Last gear of a floor robot's brush drive: it turns the roller and lets the owner pull the roller out. Heights run along its axis from the gear case's face, positive toward the gears, in mm.

- Roller: a 6 mm square with 1 mm corners enters from below, up to 1.1.
- Ball bearing: 10 bore, 15 outside, from −3 to 1.
- Driving gear: acetal, module 0.7, 24 teeth, shift −0.3, on 12.95 centres; its teeth lie from 2.5 to 5.5.
- Far end: a 3 × 12 steel pin, from 2.3 to 14.3, runs in a bush in the cover. The cover's face is at 9.7.

Torque is 0.048 N m at 1,100 rpm, and 0.11 when the roller jams. The roller's side is full of hair and grit. 100,000 are needed yearly.

Nylon runs well against the acetal driver, and injection moulding forms teeth, socket and bearing seat in one shot.

The centre distance asks for 13 teeth: 0.7 × (24 + 13) / 2 = 12.95. So few teeth would be undercut, so they are shifted by +0.3, matching the driver. They run from 2.1 to 5.7, a little past the driver's on both sides. A jam puts 0.11 N m / 4.55 mm, about 25 N, on them.

The hub is 10.04 mm across, a light press in the bearing, with a chamfer to start it and an 11 mm shoulder to stop it. The socket inside is 6.2 mm square, loose enough to find by hand, and 0.2 mm deeper than the square reaches. A 1 mm web parts it from the pin's hole, so grit can't pass along the axis.

The pin is pressed into 2.95 mm. The gate sits on the socket's rim, away from teeth and bearing.

The part in FreeCAD (millimetres):

```python
"""Socket gear. Its hub is pressed into the ball bearing; a steel pin carries its other end."""

import math
import FreeCAD as App
import Part
from FreeCAD import Vector

LEAD_IN = 0.3
MESHES = [(0.5, 12, 30), (0.6, 12, 33), (0.7, 12, 35), (0.8, 12, 34)]  # module, pinion, wheel, from the motor on
ROLLER_MESHES = MESHES[:2] + [(0.7, 12, 24), (0.7, 24, 13)]
SHIFT, BACKLASH = 0.3, 0.16  # in modules
LOW_ROW = (2.5, 5.5)
CASE_FLOOR = 2
CASE_RIM = 9.7
HUB_Z = (CASE_FLOOR + 0.1, CASE_RIM - 0.1)
ROLLER_SQUARE = 6
ROLLER_BEARING = (10, 15, 4)
BEARING_Z = -3
STUB_Z = 2.3  # where the socket gear's pin begins


def polar(r, degrees):
    return Vector(r * math.cos(math.radians(degrees)), r * math.sin(math.radians(degrees)), 0)


def cylinder(d, z0, z1):
    return Part.makeCylinder(d / 2, z1 - z0, Vector(0, 0, z0))


def shift_of(teeth):
    return SHIFT if teeth < 17 else -SHIFT


def tip_r(module, teeth):
    return module * (teeth / 2 + 1 + shift_of(teeth))


def teeth_outline(module, teeth):
    """Involute teeth of 20 degrees, the first on +x."""
    pressure, pitch, tip = math.radians(20), module * teeth / 2, tip_r(module, teeth)
    base, root = pitch * math.cos(pressure), tip - 2.25 * module
    involute = lambda r: math.tan(math.acos(base / r)) - math.acos(base / r)
    at_base = (math.pi / 2 + 2 * shift_of(teeth) * math.tan(pressure) - BACKLASH / 2) / teeth + involute(pitch)
    foot = max(base, root + 0.1)
    radii = (foot, (foot + tip) / 2, tip)
    flank = [(r, math.degrees(at_base - involute(r))) for r in radii]
    edges = []
    for k in range(teeth):
        mid = 360 * k / teeth
        rise, fall = [polar(r, mid - a) for r, a in flank], [polar(r, mid + a) for r, a in reversed(flank)]
        heel, toe, onward = (polar(root, mid + a) for a in (-flank[0][1], flank[0][1], 360 / teeth - flank[0][1]))
        edges += [Part.LineSegment(heel, rise[0]).toShape(), Part.Arc(*rise).toShape(),
                  Part.LineSegment(rise[-1], fall[0]).toShape(), Part.Arc(*fall).toShape(),
                  Part.LineSegment(fall[-1], toe).toShape(), Part.LineSegment(toe, onward).toShape()]
    return Part.Face(Part.Wire(edges))


bore, _, width = ROLLER_BEARING

teeth = teeth_outline(ROLLER_MESHES[3][0], ROLLER_MESHES[3][2])
teeth.translate(Vector(0, 0, HUB_Z[0]))
gear = teeth.extrude(Vector(0, 0, LOW_ROW[1] + 0.2 - HUB_Z[0]))

collar = cylinder(bore + 1, BEARING_Z + width, HUB_Z[0])
hub = cylinder(bore + 0.04, BEARING_Z + 0.3, BEARING_Z + width)
hub = hub.makeChamfer(LEAD_IN, [e for e in hub.Edges if abs(e.CenterOfMass.z - (BEARING_Z + 0.3)) < 0.01])
boss = cylinder(6.5, LOW_ROW[1], HUB_Z[1])
gear = gear.multiFuse([collar, hub, boss]).removeSplitter()

side = ROLLER_SQUARE + 0.2
socket = Part.makeBox(side, side, 1.3 - BEARING_Z, Vector(-side / 2, -side / 2, BEARING_Z))
socket = socket.makeFillet(1, [e for e in socket.Edges if abs(e.tangentAt(e.FirstParameter).z) > 0.9])
pin_hole = cylinder(2.95, STUB_Z, HUB_Z[1])
depth = LEAD_IN + 0.1
mouth = 3 / 2 + LEAD_IN
lead_in = Part.makeCone(mouth - depth, mouth, depth, Vector(0, 0, HUB_Z[1] - depth))
gear = gear.cut(socket).cut(pin_hole).cut(lead_in).removeSplitter()

result = gear
Part.show(result)
```
